Each blade of a helicopter's main rotor can flap up and down a little about a hinge in the hub. This part is the hinge's axle.

- The hub's arm is 24 mm wide and bored out to 18 mm, which leaves a 3 mm wall on each side. A 6.02 mm hole crosses both walls.
- Between the walls sits the blade's spindle, with a lined plain bush: bore 6.03 mm, 15 mm long, centred.
- On one side, the end of the blade's pitch arm and the link on it stand in line with the hole, about 18 mm from the hub's arm. On the other side, the next blade's link stands in line with it, about 15 mm from the hub's arm. Two screws hold each pitch arm on its blade's grip.
- Blade, grip and spindle together pull outward with up to 2.8 kN, steadily, while the bush rocks through a few degrees at 950 rpm.
- The part mustn't work its way out, and must come out with hand tools.
- Rain and dust reach it.
- 300 a year.

With the walls' centres 10.5 mm from the middle and the load spread over 15 mm of bush, the pin bends like a short beam. 1,400 N x (10.5 - 3.75) mm is 9.5 N m, and on a 6 mm round that gives about 450 MPa. This rules out soft stainless steel and leaves even 7075 aluminium almost no margin. I use 42CrMo4, hardened, and ground because the lined bush runs on it.

The shank is 6 mm by 24 mm, exactly the arm's width. A head 9 mm across and 2 mm thick stops it on one side. In the other end is an M3 thread, 7 mm deep, for a screw with a large washer. The screw is set in thread lock, because nothing else keeps the pin from leaving on the head's side.

The head is on the side of the blade's own pitch arm. About 16 mm is free in front of it, and the pin must move 24 mm to come out. On the other side, the next blade's link leaves about 13 mm in front of the screw, too little for a hex key. So both pitch arms are taken off first, two screws each, then the pin's own screw is undone, and then the pin pulls out.

The pin is loose in its holes, so with a plain round head it would turn with its locked screw. The head therefore has a screwdriver slot, 1.2 mm wide and 1 mm deep. A 1 mm blade in it holds the pin while the screw is tightened or undone.

The threaded hole and its drill point end before the middle, so the section with the highest bending stress stays solid.

It is a plain lathe job from bar, but for the slot: turn, tap and slot soft, then harden and grind. A grinding wheel can't reach into a sharp corner under the head, so the shank has an undercut there, 1 mm wide and 0.2 mm deep. The pin hardly bends at that place. Of the 3 mm wall on that side, 2 mm still bear on the pin: 1,400 N on 6 x 2 mm is about 117 MPa, which the hub's 7075 aluminium carries easily.

This steel rusts. The pin is blackened after grinding and fitted with a film of oil, which is renewed whenever the pin is out. Thread lock doesn't hold on oil, so the pin's thread is degreased each time before the screw goes in.

CAD program (build123d, mm):

```python
"""Flap pin."""

import math
from collections import namedtuple
from build123d import *

UP = (0, 0, 1)
PITCH = {2.5: 0.45, 3: 0.5, 4: 0.7, 5: 0.8, 6: 1, 10: 1.5, 12: 1.5}
HUB_ARM = 24
Drilling = namedtuple("Drilling", "at along d depth how blind")


def tapped(points, along, d, depth, blind=True):
    return [Drilling(Vector(p), Vector(along), d, depth, "tap", blind) for p in points]


def drill(holes):
    """Cuts holes in the part under way. A blind hole ends in the drill's point."""
    for h in holes:
        outline = [(0, 0), (h.d / 2, 0), (h.d / 2, h.depth), (0, h.depth)]
        if h.blind and h.how == "tap":
            core, deep = (h.d - PITCH[h.d]) / 2, h.depth + 3 * PITCH[h.d]
            outline[3:] = [(core, h.depth), (core, deep), (0, deep + 0.6 * core)]
        elif h.blind and h.how == "ream":
            core = (h.d - 0.2) / 2
            outline[2:] = [(h.d / 2, h.depth + 0.5), (core, h.depth + 0.5), (core, h.depth + 1.2), (0, h.depth + 1.2 + 0.6 * core)]
        elif h.blind:
            outline[3] = (0, h.depth + 0.3 * h.d)
        elif h.how == "sink":
            outline[1:2] = [(h.d, 0), (h.d / 2, h.d / 2)]
        revolve(Plane(h.at, z_dir=h.along).location * half_section(outline), Axis(h.at, h.along), mode=Mode.SUBTRACT)


def outline(points, radius=0, plane=Plane.XY):
    """A polygon, all its corners rounded."""
    if sum(a[0] * b[1] - a[1] * b[0] for a, b in zip(points, [*points[1:], points[0]])) < 0:
        points = points[::-1]
    with BuildSketch(plane) as sketch:
        Polygon(*points, align=None)
        if radius:
            fillet(sketch.vertices(), radius)
    return sketch.sketch


def half_section(points):
    return outline(points, plane=Plane.XZ)


def turned(outside, inside=(), edge=0.3):
    """The (r, z) outline of a turned piece from its steps (d, from, to), with all outer edges broken."""
    inside = inside or [(0, outside[0][1], outside[-1][2])]
    points = [(d / 2, z) for d, *ends in outside for z in ends] + [(d / 2, z) for d, *ends in inside[::-1] for z in ends[::-1]]
    broken = []
    for a, b, c in zip([points[-1], *points], points, [*points[1:], points[0]]):
        if b[0] and (b[0] - a[0]) * (c[1] - b[1]) - (b[1] - a[1]) * (c[0] - b[0]) > 0:
            size = round(min(edge, 0.35 * math.dist(a, b), 0.35 * math.dist(b, c)), 2)
            broken += [tuple(v + (w - v) * size / math.dist(b, p) for v, w in zip(b, p)) for p in (a, c)]
        else:
            broken.append(b)
    return broken


FLAP_PIN_D = 6
UNDERCUT, SLOT = (1, 0.2), (1.2, 1)         # width and depth: room for the grinding wheel under the head; screwdriver slot
FLAP_PIN = turned([(FLAP_PIN_D, -HUB_ARM, -UNDERCUT[0]), (FLAP_PIN_D - 2 * UNDERCUT[1], -UNDERCUT[0], 0), (9, 0, 2)], edge=0.4)
FLAP_PIN_TAP = tapped([(0, 0, -HUB_ARM)], UP, 3, 7)
profile = FLAP_PIN
holes = FLAP_PIN_TAP

with BuildPart() as piece:
    revolve(half_section(profile), Axis.Z)
    with Locations((0, 0, 2)):              # the slot, across the head's face
        Box(SLOT[0], 10, 2 * SLOT[1], mode=Mode.SUBTRACT)
    drill(holes)

result = piece.part
```
